A floor robot's wiper beam rolls from side to side in a rubber bush. This lug stands on the beam's carrier, in front of the bush. A second lug stands behind it, and one long screw from the rear draws both onto the bush's inner sleeve. The datum is the roll axis.

- Carrier: flat steel plate, 4.76 mm thick, its top 23.2 mm below the axis.
- Sleeve: 12 mm outside, 40 mm long. The M8 screw ends in this lug and reaches 7 mm into it.
- Bush block: 80 mm wide, 30 mm high, centred on the axis, its front face 0.5 mm behind the sleeve's end.
- Two cheeks, fixed to the block, pass the lug 40 mm to each side. The lug rolls 9.5° each way between them.
- When a beam tip snags, the lugs must stop a twist of 125 N m about the upright by bearing on the block's faces.
- Wet surroundings; 200 a year.

The snag load settles this part. Front and rear lugs meet the block at opposite ends, so a wide lug lowers the force. The cheeks limit the width: at 9.5° of roll, a lower corner 34 mm out swings to 37.4 mm, which leaves 2.6 mm. I make the lug 68 mm wide, and the force is 125 / 0.068 = 1,840 N.

It is laser-cut from 7.94 mm S235, welded to the steel carrier and powder-coated with it. The force acts at most 15 mm above the foot. If half the width carries it, the stress is 1,840 × 15 / (34 × 7.94² / 6) = 77 MPa, a third of yield.

The M8 thread is tapped in the lug itself, so no nut has to be held in front of the bush. The screw's 7 mm in it gives five full turns. Above the lower corners the sides taper to a narrow top, 12 mm over the axis.

The part in FreeCAD (millimetres):

```python
"""Roll lug. y points up, and the roll axis is at x = 0, y = 143; z points forward from the face that meets the sleeve."""

import FreeCAD as App
import Part
from FreeCAD import Vector

T48 = 4.76
T79 = 7.94


def both(half):
    """An outline from its +x half."""
    return [*half, *((-x, y) for x, y in reversed(half))]


BEAM_TOP = 115
CARRIER_TOP = BEAM_TOP + T48
ROLL_Z = 143
ROLL_BUSH = (8, 12, 22, 40, 35)  # bore, inner sleeve, outside, lengths of the inner and the outer sleeve
LUG_HALF = 34
hole = ROLL_BUSH[0]

outline = [Vector(x, y, 0) for x, y in both([(LUG_HALF, CARRIER_TOP), (LUG_HALF, ROLL_Z - 8), (8, ROLL_Z + 12)])]
lug = Part.Face(Part.makePolygon(outline + outline[:1])).extrude(Vector(0, 0, T79))

# the four upper corners are rounded, the two at the carrier stay sharp
corners = [e for e in lug.Edges if e.BoundBox.ZLength > T79 / 2 and e.CenterOfMass.y > CARRIER_TOP + 1]
lug = lug.makeFillet(8, corners)

lug = lug.cut(Part.makeCylinder(hole / 2, T79 + 2, Vector(0, ROLL_Z, -1)))

result = lug
Part.show(result)
```
